- Closes the drive end of a servo motor, carries its locating bearing and bolts the motor to a gearbox. Datum: the gearbox joint, positive into the motor.
- Gearbox: recess 130 H7, 8.5 deep, then a 78 bore; four M10 threads on 165 mm at 45°. The screws are driven from the motor side.
- Housing at 21: 145 square, corners notched to 48.5 from the centre lines; bore 137 H7, 7.5 deep; four M6 threads at ±63.5, ±40.
- Bearing 40 × 80 × 18 from −2 to 16, gripped from behind by a flat plate with four M5 screws on 92 mm.
- Lip seal 35 × 62 × 7 from −16 to −9. A shaft circlip, 50 across, turns behind it.
- Loads: 4.8 kN radial, 1.15 kN thrust either way.
- Oil covers the seal; IP56; 115 °C.
- 300 a year.

At 300 a year a sand casting in A356 suits, turned from both sides, with the bearing bore and both spigots held in position to 0.03.

The flange is 145 square and 9 thick. Behind it the outline follows the housing's notches, so the 16 mm heads of the M10 screws sit in the corners with 1.8 mm to spare. The M6 screws go in from the gearbox face, sunk 9 mm, with 12 mm of metal under their heads.

The bearing rests on a shoulder of 71 mm bore. Its hub face stops 0.25 mm short of the bearing, so the plate presses on the bearing and not on the shield. A 74 mm nose carries the seal forward through the gearbox's 78 bore, with a 56 mm bore behind it that lets the circlip through.

The spigots, 129.96 and 136.96, each have a groove 1.53 deep for a 2 mm O-ring. Six pockets, 7 deep, lighten the front.

CAD program (build123d, mm):

```python
"""Front shield. z = 0 is the end of the nose, 16 in front of the gearbox joint, and z points into the motor.

Names that end in _X are stations along the whole unit, where the nose ends at 140 and the gearbox joint is at 156.
"""

import math
from build123d import *

DOWN = (Align.CENTER, Align.CENTER, Align.MAX)
THREADS = {3: (0.5, 2.5), 4: (0.7, 3.3), 5: (0.8, 4.2), 6: (1, 5), 8: (1.25, 6.8), 10: (1.5, 8.5), 16: (1.5, 14.5)}  # pitch, tap drill
CLEARANCE = {3: 3.4, 4: 4.5, 5: 5.5, 6: 6.6, 8: 9, 10: 11}
LEAD_IN = 0.5
SPIGOT_UNDER = 0.04
CORD_GROOVE_W = 2.65
CORD_GROOVE_DEPTH = 1.55


def polar(radius, angle):
    return radius * math.cos(math.radians(angle)), radius * math.sin(math.radians(angle))


def corners(x, y):
    return [(x, y), (-x, y), (-x, -y), (x, -y)]


FRONT_BEARING = (40, 80, 18)
INPUT_SEAL = (35, 62, 7)
MOTOR, FLANGE_X = 145, 156
FLANGE_HOLES, FLANGE_TAP = [polar(165 / 2, 45 + 90 * k) for k in range(4)], (10, 18.5)  # motor flange: pilot 130, four M10 on 165
HOUSING_X = 177
NOTCH, TUBE_R, NOTCH_FILLET = 48.5, 72, 4.5
FLANGE_T, FLANGE_CORNER = 9, 10
MOTOR_PILOT_D, MOTOR_PILOT_X, NOSE_D, NOSE_X = 130, 148, 74, 140
SPIGOT_L = 7
FRONT_SPIGOT_D = 137
TIE_SCREWS, TIE_TAP, TIE_SINK_D, TIE_GRIP = corners(63.5, 40), (6, 15), 11, 12
FRONT_BEARING_X = 154
FRONT_ROOM_D = 120
FRONT_POCKETS, FRONT_RIB, FRONT_POCKET_R, FRONT_POCKET_DEPTH = 6, 6, (46, 58), 7
RETAINER_NIP = 0.25
RETAINER_SCREWS, RETAINER_TAP = [polar(46, 45 + 90 * k) for k in range(4)], (5, 12.5)
RETAINER_X = FRONT_BEARING_X + FRONT_BEARING[2]
FRONT_HUB_X = RETAINER_X - RETAINER_NIP


def contour(origin, runs, inside=False):
    """A turned outline as (radius, z) from runs of (diameter, station where it ends, chamfer of its free corners)."""
    points, start, way = [], 0, 1 if inside else -1
    for k, (d, end, edge) in enumerate(runs):
        end -= origin
        before, after = (min(edge, max(way * (runs[i][0] - d) / 2, 0)) if 0 <= i < len(runs) else edge for i in (k - 1, k + 1))
        for point in ((d / 2 + way * before, start), (d / 2, start + before), (d / 2, end - after), (d / 2 + way * after, end)):
            if not points or math.dist(point, points[-1]) > 1e-6:
                points.append(point)
        start = end
    return points


FRONT_SHIELD = (contour(NOSE_X, [(NOSE_D, MOTOR_PILOT_X, 1), (MOTOR_PILOT_D - SPIGOT_UNDER, FLANGE_X + 2, 1), (FRONT_SPIGOT_D - SPIGOT_UNDER, HOUSING_X + SPIGOT_L, 1)]),
                contour(NOSE_X, [(INPUT_SEAL[1], NOSE_X + INPUT_SEAL[2], 1), (56, FRONT_BEARING_X - 3, 0), (71, FRONT_BEARING_X, 0), (FRONT_BEARING[1], FRONT_HUB_X, 1), (FRONT_ROOM_D, HOUSING_X + SPIGOT_L, LEAD_IN)], True))
PILOT_RING = (MOTOR_PILOT_D, FLANGE_X - 3.5)
FRONT_RING = (FRONT_SPIGOT_D, HOUSING_X + 3)


def half_section(outside, inside=()):
    """The sketch that a turned piece is revolved from; where the inside ends short, the piece is solid."""
    closing = [(0, outside[-1][1]), (0, inside[-1][1] if inside else 0)] if not inside or inside[-1][1] < outside[-1][1] else []
    with BuildSketch(Plane.XZ) as section:
        with BuildLine():
            Polyline(*outside, *closing, *reversed(inside), close=True)
        make_face()
    return section.sketch


def facing_up(z):
    return Plane.XY.offset(z)


def facing_down(z):
    return Plane((0, 0, z), x_dir=(1, 0, 0), z_dir=(0, 0, -1))


def on_face(face, points):
    """Places square to a face, at the points (x, y) of the piece."""
    return [Plane((x, y, face.origin.Z), z_dir=face.z_dir) for x, y in points]


def drilled(places, d, depth, edge=0):
    with Locations(*places):
        Cylinder(d / 2, depth, align=DOWN, mode=Mode.SUBTRACT)
        if edge:
            Cone(d / 2, d / 2 + edge, edge, align=DOWN, mode=Mode.SUBTRACT)


def drill_depth(size, depth):
    return depth + 1.6 * THREADS[size][0]


def tapped(places, size, depth):
    drilled(places, THREADS[size][1], drill_depth(size, depth))
    drilled(places, size, depth)


def groove(small, large, z, width):
    revolve(half_section([(large / 2, z), (large / 2, z + width)], [(small / 2, z), (small / 2, z + width)]), Axis.Z, mode=Mode.SUBTRACT)


def cord_groove(ring, origin):
    d, station = ring
    groove(d - 2 * CORD_GROOVE_DEPTH, d + 1, station - origin - CORD_GROOVE_W / 2, CORD_GROOVE_W)


def motor_outline():
    """The square with its four corners notched down to the stator tube."""
    with BuildSketch() as outline:
        Rectangle(MOTOR, 2 * NOTCH)
        Rectangle(2 * NOTCH, MOTOR)
        Circle(TUBE_R)
        fillet([v for v in outline.vertices() if math.hypot(v.X, v.Y) < TUBE_R + 0.01], NOTCH_FILLET)
        fillet([v for v in outline.vertices() if max(abs(v.X), abs(v.Y)) > MOTOR / 2 - 0.01], 0.8)
    return outline.sketch


def flange_outline():
    with BuildSketch() as outline:
        Rectangle(MOTOR, MOTOR)
        chamfer(outline.vertices(), FLANGE_CORNER)
    return outline.sketch


def front_shield_pockets():
    """The cast pockets between the ribs of the face"""
    with BuildPart() as pockets:
        with BuildSketch(facing_up(MOTOR_PILOT_X - NOSE_X - 3)) as sectors:
            Circle(FRONT_POCKET_R[1])
            Circle(FRONT_POCKET_R[0], mode=Mode.SUBTRACT)
            with PolarLocations(FRONT_POCKET_R[0], FRONT_POCKETS):
                Rectangle(30, FRONT_RIB, mode=Mode.SUBTRACT)
            fillet(sectors.vertices(), 4)
        extrude(amount=FRONT_POCKET_DEPTH + 3, taper=2)
        fillet(pockets.edges().group_by(Axis.Z)[-1], 2.5)
    return pockets.part


flange, joint = FLANGE_X - NOSE_X, HOUSING_X - NOSE_X
with BuildPart() as shield:
    extrude(facing_up(flange) * flange_outline(), amount=FLANGE_T)
    extrude(facing_up(flange + FLANGE_T) * motor_outline(), amount=joint - flange - FLANGE_T)
    revolve(half_section(FRONT_SHIELD[0]), Axis.Z)
    revolve(half_section(FRONT_SHIELD[1]), Axis.Z, mode=Mode.SUBTRACT)
    add(front_shield_pockets(), mode=Mode.SUBTRACT)
    tapped(on_face(facing_up(FRONT_HUB_X - NOSE_X), RETAINER_SCREWS), *RETAINER_TAP)
    cord_groove(PILOT_RING, NOSE_X)
    cord_groove(FRONT_RING, NOSE_X)
    drilled(on_face(facing_down(flange), FLANGE_HOLES), CLEARANCE[FLANGE_TAP[0]], FLANGE_T)
    drilled(on_face(facing_down(flange), TIE_SCREWS), CLEARANCE[TIE_TAP[0]], joint - flange)
    drilled(on_face(facing_down(flange), TIE_SCREWS), TIE_SINK_D, joint - flange - TIE_GRIP)

result = shield.part
```
